This shaft takes a belt's drive into the strain-wave reducer that tilts a robot's wrist. Positions are from its inner end, in mm.

- 0 to 5: pilot bearing 8 × 16 × 5, seated in the reducer's output.
- 9.5 to 23: wave generator, 12 bore, keyway for a 4 × 4 × 10 key.
- 23 to 28: hardened sleeve, 12 bore, on which a lip seal runs.
- 28 to 34: bearing 12 × 24 × 6.
- 34 to 49: belt pulley, 12 bore, with the same keyway. The belt's middle is at 42.

Belt pull 160 N, peak torque 1.5 N m, up to 6,000 rpm. All parts on the 12 mm bore must be held lengthwise from the pulley's end, the only side open at assembly. Grease inside, grit outside. 800 a year.

Everything with a 12 mm bore slides on from the pulley's end, so the shaft needs one fixed shoulder: a 15 mm collar from 7.5 to 9.5 mm. An M5 screw in the far end pulls pulley, bearing, sleeve and wave generator against it. The shaft stops at 48.5 mm, half a millimetre inside the pulley, so the screw's washer clamps the pulley and not the shaft.

Beyond the collar, a 10 mm step backs the pilot bearing on its 8 mm journal.

The bearings' middles are 28.5 mm apart and the belt pulls 11 mm outside them. That puts 160 × 39.5/28.5 = 222 N on the outer bearing and 62 N on the pilot. Bending at the outer bearing is only about 10 MPa.

The seal runs on its own sleeve, so the shaft needs no hardening. It is turned from quenched and tempered 42CrMo4. The journal is 12.01 mm for a light press, and the pulley's end 11.96 mm for a sliding fit. Two key seats, 2.5 mm deep, are milled in line.

CAD program (CadQuery, mm):

```python
"""J5 shaft."""

import math
import cadquery as cq

PITCH = 0.8  # M5
BREAK = 0.4  # chamfer of turned edges
PLAY = 0.04
PRESS = 0.01
DRILL_POINT = 140

HUB_PROUD = 0.5

# A DIN 6885 key on the +x side of a shaft, and the washer and screw that hold the hub on the shaft's end
KEY_SHAFT, KEY_W, KEY_H, KEY_LENGTH = 12, 4, 4, 10
KEY_SEAT = 2.5  # depth in the shaft
SCREW, SCREW_LENGTH = 5, 10
WASHER = (15, 1.2)  # ISO 7093: diameter, thickness

SHAFT_BEARING = (12, 24, 6)
PILOT_BEARING = (8, 16, 5)
JOURNAL = SHAFT_BEARING[0] + PRESS
SHAFT_END = KEY_SHAFT - PLAY
SHAFT_COLLAR = 15
COLLAR_TOP = 9.5
LENGTH = 48.5

# A turned piece along z from 0, with broken edges
pilot, shoulder, collar = (PILOT_BEARING[0] + PRESS / 2) / 2, 10 / 2, SHAFT_COLLAR / 2
journal, end = JOURNAL / 2, SHAFT_END / 2
shaft = (
    cq.Workplane("XZ")
    .polyline([
        (0, 0),
        (pilot - BREAK, 0), (pilot, BREAK), (pilot, PILOT_BEARING[2]),
        (shoulder - BREAK, PILOT_BEARING[2]), (shoulder, PILOT_BEARING[2] + BREAK), (shoulder, 7.5),
        (collar - BREAK, 7.5), (collar, 7.5 + BREAK), (collar, COLLAR_TOP - BREAK), (collar - BREAK, COLLAR_TOP),
        (journal, COLLAR_TOP), (journal, 34),
        (end, 34), (end, LENGTH - BREAK), (end - BREAK, LENGTH),
        (0, LENGTH),
    ])
    .close()
    .revolve(360, (0, 0), (0, 1))
)

# A key seat for the hub at the collar and one for that at the far end
inset = KEY_LENGTH / 2 + 2
key_seats = (
    cq.Workplane(cq.Plane(origin=(KEY_SHAFT / 2 - KEY_SEAT, 0, 0), xDir=(0, 0, 1), normal=(1, 0, 0)))
    .pushPoints([(COLLAR_TOP + inset, 0), (LENGTH - inset, 0)])
    .slot2D(KEY_LENGTH, KEY_W)
    .extrude(KEY_H)
)

# A thread in the far end that clamps a hub. The hub stands proud of the shaft, so the washer clamps it.
grip = HUB_PROUD + WASHER[1]
depth = SCREW_LENGTH - grip + 1.5 * PITCH + 0.2
drilled = depth + 1.5 * PITCH + 0.3
core = (SCREW - PITCH) / 2
tip = drilled + core / math.tan(math.radians(DRILL_POINT / 2))
thread = (
    cq.Workplane("XZ", origin=(0, 0, LENGTH))
    .polyline([
        (0, 0.01), (SCREW / 2, 0.01), (SCREW / 2, -depth),
        (core, -depth), (core, -drilled), (0, -tip),
    ])
    .close()
    .revolve(360, (0, 0), (0, 1))
)

result = shaft.cut(key_seats).cut(thread)
```
